- Plug-in earth contact of a 100 A tap-off unit. It grips a busbar and must make before the live poles and break after them.
- Datum: the face of the copper earth bar that it is joined to; z towards the busbar, mm.
- Earth bar: 15 wide, 3 thick.
- Busbar: 3 thick, enters edge first on the centre plane.
- Live contacts touch their busbars at z 37; earth must lead by at least 3.
- A steel spring, 8 wide and 19.4 over its foot, straddles the contact and presses its sides at about z 25, for some 22 N a leaf at the busbar.
- Insulating pocket: 27 long, 22 across, 52 deep.
- Carries fault current until the fuses clear.
- 10,000 a year.

Leading by length is the simplest way to make first. Each leaf has a straight land 4 mm long, so contact starts at z 41 while the live poles start at z 37.

The jaw is one strip of CuCr1Zr, 1.2 x 18 mm, bent into a U with a 15 mm foot that matches the bar. This alloy keeps its spring when warm and still conducts well. The legs lean in by 8° to a 3 mm gap, and tips flared at 30° open the mouth to about 10 mm to catch the busbar.

A slit of 1.5 mm divides each leaf into two fingers, so four fingers find the busbar separately. The copper left is 2 × 16.5 × 1.2 = 40 mm².

Progressive die and multi-slide suit the strip. The root's inner radius equals the thickness. Silver plating follows once the foot is welded to its bar.

The part in CadQuery (millimetres):

```python
"""Earth jaw."""

from math import cos, radians, sin
import cadquery as cq

FAR = 250
BAR_T = 3
BAR_W = 15
JAW_W = 18
T = 1.2
R = 1.2
LEAN = 8
LAND = 4  # earth makes first by the length of its land
TIP = 6
NECK_R = 3.2
FLARE = 30
SLIT_W, SLIT_AT = 1.5, 10  # two fingers a leaf, from so far along the leg


def sind(angle):
    return sin(radians(angle))


def cosd(angle):
    return cos(radians(angle))


def chord(r, angle, way):
    """From end to end of an arc that turns by the angle, its chord pointing the given way."""
    length = 2 * r * sind(abs(angle) / 2)
    return length * cosd(way), length * sind(way)


half_foot = BAR_W / 2 - R - T

# The legs are just so long that they close to the gap.
leg = (half_foot + (R + T + NECK_R) * cosd(LEAN) - NECK_R - T - BAR_T / 2) / sind(LEAN)

# From the foot to a tip: each bend's angle and inner radius, and the straight after it.
folds = [(90 + LEAN, R, leg), (-LEAN, NECK_R, LAND), (-FLARE, NECK_R, TIP)]


def lyre():
    """The bent strip, its foot on Z = 0 and its mouth along X."""
    profile = cq.Workplane("YZ").lineTo(half_foot, 0)
    way = 0
    # out along the outer skin
    for angle, r, length in folds:
        skin_r = r + T if angle > 0 else r
        profile = profile.tangentArcPoint(chord(skin_r, angle, way + angle / 2))
        way += angle
        profile = profile.polarLine(length, way)
    # across the tip and back along the inner skin
    profile = profile.polarLine(T, way + 90)
    for angle, r, length in reversed(folds):
        skin_r = r if angle > 0 else r + T
        profile = profile.polarLine(length, way + 180)
        profile = profile.tangentArcPoint(chord(skin_r, angle, way - angle / 2 + 180))
        way -= angle
    half = profile.lineTo(0, T).close().extrude(JAW_W / 2, both=True)
    return half.mirror("XZ", union=True)


# the slit's round end lies in the middle plane of the leg
slit_z = R + T + (R + T / 2) * sind(LEAN) + SLIT_AT * cosd(LEAN)
slit = (
    cq.Workplane("XZ")
    .center(0, slit_z + FAR / 2)
    .slot2D(FAR + SLIT_W, SLIT_W, 90)
    .extrude(BAR_W, both=True)
)

result = lyre().cut(slit)
```
